- Carries the drive of a turning welding fixture at the top of a steel pedestal.
- Datum: the turning axis, where it crosses the pedestal's front face.
- Pedestal: welded plate, front face 600 wide, its top edge 82 below the axis.
- Drive: a 156 mm body passes back through the part. Its 190 mm flange seats 23 in front of the pedestal face. Twelve M8 screws on a 175 circle, the first at 15°, come from the front and reach 15 past that seat.
- An 8 mm pin, 105 to one side of the axis, locks the fixture level through this part.
- The turning faceplate's back is 71 in front of the pedestal face.
- Load: 1,500 N m peak torque and about 2 kN of weight.
- The axis must line up with a bearing 3.4 m away.
- 120 a year.

The drive needs a flat seat square to a distant bearing, and welding would pull any finished bore out of line. So this is a 25 mm S235 plate, laser-cut with an undersize bore and welded on. The 156 bore, the seat, the threads and the pin hole are then machined in place.

The plate reaches 250 below the axis, which gives 168 mm of lap on the pedestal for welds. A 192 recess, 2 deep, brings the seat to 23 and leaves that full depth for the M8 threads. Behind the two lowest, 85 below the axis, stands the pedestal's top edge, so their drill and tap run on about 6 into it. At 260 wide there are 34 mm beside the recess, enough for the reamed pin hole at 105.

Peak torque bends the plate in its own plane where it leaves the pedestal: 1,500,000 / (25 x 260² / 6) = 5.3 MPa, or about 6 with the two tooling holes there taken off. The weight bends it out of its plane. At worst the frame acts as a beam built in here and propped at the far bearing: 2,000 x 3,400 / 5 / (260 x 25² / 6) = 50 MPa, or about 60 with the holes and the recess there taken off. That is about a quarter of the plate's yield. Strength is no issue; the thickness serves the threads and a steady seat. Four 9 mm tooling holes help to hold the loose plate before it is welded on.

CAD program (build123d, mm):

```python
"""Headstock, lying on its back: z = 0 is the pedestal's front face, z points to the front and y up."""

import math
from collections import namedtuple
from build123d import *

PITCH = {3: 0.5, 4: 0.7, 5: 0.8, 6: 1, 8: 1.25, 10: 1.5, 12: 1.75, 16: 2, 20: 1.5, 22: 1.5, 24: 3}  # M20 and M22 are fine threads
TAP_DRILL = {3: 2.5, 4: 3.3, 5: 4.2, 6: 5, 8: 6.8, 10: 8.5, 12: 10.2, 16: 14, 20: 18.5, 22: 20.5, 24: 21}
LEAD = 0.5  # lead-in chamfer on seats
DRILL_POINT = 140
MIDDLE = [(0, 0)]


def ring(d, count, first=0):
    """Points on a bolt circle."""
    return [(d / 2 * math.cos(a), d / 2 * math.sin(a)) for k in range(count) for a in [math.radians(first + 360 * k / count)]]


def corners(w, h, x=0, y=0):
    return [(x + i * w / 2, y + j * h / 2) for i, j in ((-1, -1), (1, -1), (1, 1), (-1, 1))]


def top(z, x=0, y=0):
    return Plane((x, y, z), (1, 0, 0), (0, 0, 1))


Cut = namedtuple("Cut", "kind on at size depth above core lead", defaults=(0, 0, 0))


def pocket(on, size, depth, at=MIDDLE, core=0):
    return Cut("mill", on, at, size, depth, 0, core)


def seat(on, d, depth, at=MIDDLE, core=0):
    return Cut("seat", on, at, d, depth, 0, core, LEAD)


def drilled(on, at, d, depth):
    return Cut("drill", on, at, d, depth)


def reamed(on, at, d, depth):
    return Cut("ream", on, at, d, depth, lead=0.3)


def tapped_through(on, at, m, depth):
    return Cut("tap through", on, at, m, depth)


def drill_depth(cut):
    return cut.depth + 2 * PITCH[cut.size]


def spun(points):
    """A body of revolution about Z from (radius, z) corners."""
    return Solid.revolve(Face(Wire.make_polygon([(r, 0, z) for r, z in points])), 360, Axis.Z)


def cutter(cut):
    if isinstance(cut.size, tuple):
        with BuildSketch(top(-cut.depth)) as outline:
            RectangleRounded(*cut.size)
        return Solid.extrude(outline.sketch.face(), (0, 0, cut.depth + cut.above))
    r = cut.size / 2
    if cut.kind == "tap":
        core, floor = TAP_DRILL[cut.size] / 2, -drill_depth(cut)
        return spun([(0, 0), (r, 0), (r, -cut.depth), (core, -cut.depth), (core, floor), (0, floor - core / math.tan(math.radians(DRILL_POINT / 2)))])
    mouth = [(r + cut.lead, 0), (r, -cut.lead)] if cut.lead else [(r, cut.above)]
    return spun([(0, cut.above), *mouth, (r, -cut.depth), (0, -cut.depth)])


def machine(cuts):
    """Takes these features out of the part that is being built."""
    for cut in cuts:
        tool = cutter(cut)
        with Locations(*[cut.on.location * Pos(x, y) for x, y in cut.at]):
            add(tool, mode=Mode.SUBTRACT)


def outline(points, holes=()):
    """A flat outline from (x, y) or (x, y, corner radius); holes are (diameter or (length, width, radius), points)."""
    with BuildSketch(mode=Mode.PRIVATE) as flat:
        Polygon(*[p[:2] for p in points], align=None)
        for x, y, r in (p for p in points if len(p) == 3):
            fillet(flat.vertices().sort_by_distance((x, y, 0))[0], r)
        for size, at in holes:
            with Locations(*at):
                RectangleRounded(*size, mode=Mode.SUBTRACT) if isinstance(size, tuple) else Circle(size / 2, mode=Mode.SUBTRACT)
    face = flat.sketch.face()
    return face if face.normal_at().Z > 0 else -face


Servo = namedtuple("Servo", "side corner flange spigot pcd screw stator brake encoder shaft shaft_length")
SERVO_110 = Servo(110, 146, 12, 95, 130, 8, 120, 160, 190, 19, 40)
Cycloid = namedtuple("Cycloid", "od nose output spigot flange_from flange_to end seat motor_face cup pcd screw out_pcd out_screw out_count servo")
BIG = Cycloid(190, 160, 140, 140, 24, 44, 62, 54, 98, 156, 175, 8, 110, 12, 8, SERVO_110)
CASE_SCREWS = 12


def case_holes(unit):
    return ring(unit.pcd, CASE_SCREWS, 15)


HEADSTOCK_T, HEADSTOCK_SEAT, HEADSTOCK_W, HEADSTOCK_DOWN, HEADSTOCK_UP = 25, 23, 260, 250, 112
ZERO_PIN = (105, 0)  # an 8 mm pin goes through headstock and faceplate when the fixture is level
HEADSTOCK_HOLDS = drilled(top(HEADSTOCK_T), corners(216, 140, 0, -155), 9, HEADSTOCK_T)  # tooling holes
HEADSTOCK_FLAT = outline([(-HEADSTOCK_W / 2, -HEADSTOCK_DOWN, 6), (HEADSTOCK_W / 2, -HEADSTOCK_DOWN, 6), (HEADSTOCK_W / 2, HEADSTOCK_UP, 100), (-HEADSTOCK_W / 2, HEADSTOCK_UP, 100)])
HEADSTOCK_CUTS = [pocket(top(HEADSTOCK_T), BIG.od + 2, HEADSTOCK_T - HEADSTOCK_SEAT, core=BIG.cup - 8), seat(top(HEADSTOCK_SEAT), BIG.cup, HEADSTOCK_SEAT + 0.5, core=BIG.cup - 8),
                  tapped_through(top(HEADSTOCK_SEAT), case_holes(BIG), BIG.screw, HEADSTOCK_SEAT), reamed(top(HEADSTOCK_T), [ZERO_PIN], 8, HEADSTOCK_T)]
flat = HEADSTOCK_FLAT
t = HEADSTOCK_T
cuts = [HEADSTOCK_HOLDS, *HEADSTOCK_CUTS]

with BuildPart() as piece:
    extrude(flat, t, dir=(0, 0, 1))
    machine(cuts)

result = piece.part
```
